- One of four brackets that carry a spraying drone's tank on its legs.
- Datum: where the leg's axis crosses the bracket's middle plane.
- Leg: a plain carbon-fibre tube, 20 mm outside and 17 mm inside, with no hole or shoulder here. It leans 13° from the bracket's normal, in the plane through the tank's fixing point, with its upper end away from that point.
- Tank: a flat sloping ledge rests on the bracket's upper face. Its M4 threaded insert is 48.4 mm from the datum, measured along the bracket, and takes a screw 16 mm long from below.
- The height on the leg must adjust, because moulded tanks vary.
- Load: liquid and batteries put 200 N on the four, about 50 N each at rest; full thrust nearly doubles that.
- Exposed to spray chemicals and rinsing.
- 600 a year.

The leg has no shoulder and the height must adjust, so the bracket grips by friction: a slit ring with a pair of ears and one M3 pinch screw, clear in one ear and tapped in the other.

It is a flat plate of 6061, 10 mm thick, milled in outline. It is anodised last, once bore, slit and holes are cut, against the spray, and because bare aluminium corrodes where it touches wet carbon. The slant is in the bore alone, which is cut at 13° on an angle plate. The ledge then lies flat on the top face. The bore is 20.1 mm, so the bracket slides along the leg until pinched. The 27 mm ring leaves more than 2 mm of wall where the slanted bore comes nearest its edge.

An arm, 14 mm wide, reaches out to a 4.5 mm hole for the tank's screw. At the ring's edge it carries 50 N x 35 mm = 1.75 N m, or 7.5 MPa at rest, so full thrust and a hard landing have plenty in hand. Radii of 6.2 mm blend arm and ring. The grip on the leg is to be tested with a full tank, at a screw torque that doesn't crush the leg's 1.5 mm wall.

The model, in CadQuery:

```python
"""Tank clamp. The tank's ledge lies on its top; the leg passes through it at a slant."""

import math
import cadquery as cq

M3 = 3
M3_CLEAR = 3.4
M4_CLEAR = 4.5
LEG_D = 20
SPLAY = 20
SKID_X = 284
FOAM_D = 40
SKID_Z = FOAM_D / 2
LEG_SEAT = LEG_D + 0.1  # the ring's bore, which slides on the leg until pinched
PINCH_X = 16
PINCH_END = 20
PINCH_W = 12
PINCH_ROOT = 3.1
SLIT = 1.5
TANK_HIP = (168, 269)
TANK_WAIST = (128, 243)
LEDGE_X = 147
LEDGE = math.degrees(math.atan2(TANK_HIP[1] - TANK_WAIST[1], TANK_HIP[0] - TANK_WAIST[0]))
HANGER_T, HANGER_D, HANGER_W = 10, 27, 14


def sin(degrees):
    return math.sin(math.radians(degrees))


def cos(degrees):
    return math.cos(math.radians(degrees))


def tan(degrees):
    return math.tan(math.radians(degrees))


def pinch_ring(d, t):
    """A ring with a pair of ears toward +x, not yet slit."""
    ears = cq.Workplane("XY").box(PINCH_END, PINCH_W, t, centered=(False, True, True))
    return (
        cq.Workplane("XY")
        .circle(d / 2)
        .extrude(t / 2, both=True)
        .union(ears)
        .edges("|Z")
        .edges(cq.selectors.BoxSelector((0.1, -d, -t), (d / 2 - 0.1, d, t)))
        .fillet(PINCH_ROOT)
    )


def pinch_hole():
    """Clear through the ear at +y, tapped in the other."""
    clear = cq.Workplane("XZ").circle(M3_CLEAR / 2).extrude(-PINCH_W)
    return cq.Workplane("XZ").circle(M3 / 2).extrude(PINCH_W, both=True).union(clear)


LEDGE_Z = TANK_WAIST[1] + (LEDGE_X - TANK_WAIST[0]) * tan(LEDGE)
HANGER_REACH = (SKID_X - (LEDGE_Z - SKID_Z) * tan(SPLAY) - LEDGE_X) / (cos(LEDGE) + sin(LEDGE) * tan(SPLAY))
HANGER_TILT = LEDGE - SPLAY
HANGER_ARM = HANGER_REACH - HANGER_T / 2 * tan(HANGER_TILT)  # from the tank's insert to the middle of the clamp


def hanger_blank():
    arm = (
        cq.Workplane("XY")
        .center(-HANGER_ARM / 2, 0)
        .slot2D(HANGER_ARM + HANGER_W, HANGER_W)
        .extrude(HANGER_T / 2, both=True)
    )
    return (
        pinch_ring(HANGER_D, HANGER_T)
        .union(arm)
        .edges("|Z")
        .edges(cq.selectors.BoxSelector((-HANGER_D / 2 + 0.1, -HANGER_D, -HANGER_T), (-0.1, HANGER_D, HANGER_T)))
        .fillet(2 * PINCH_ROOT)
    )


leg = (
    cq.Workplane("XY")
    .circle(LEG_SEAT / 2)
    .extrude(1.5 * HANGER_T, both=True)
    .rotate((0, 0, 0), (0, 1, 0), HANGER_TILT)
)
slit = cq.Workplane("XY").box(2 * PINCH_END, SLIT, 2 * HANGER_T, centered=(False, True, True))
insert_hole = cq.Workplane("XY").center(-HANGER_ARM, 0).circle(M4_CLEAR / 2).extrude(HANGER_T, both=True)

result = (
    hanger_blank()
    .cut(leg)
    .cut(slit)
    .cut(pinch_hole().translate((PINCH_X, 0, 0)))
    .cut(insert_hole)
)
```
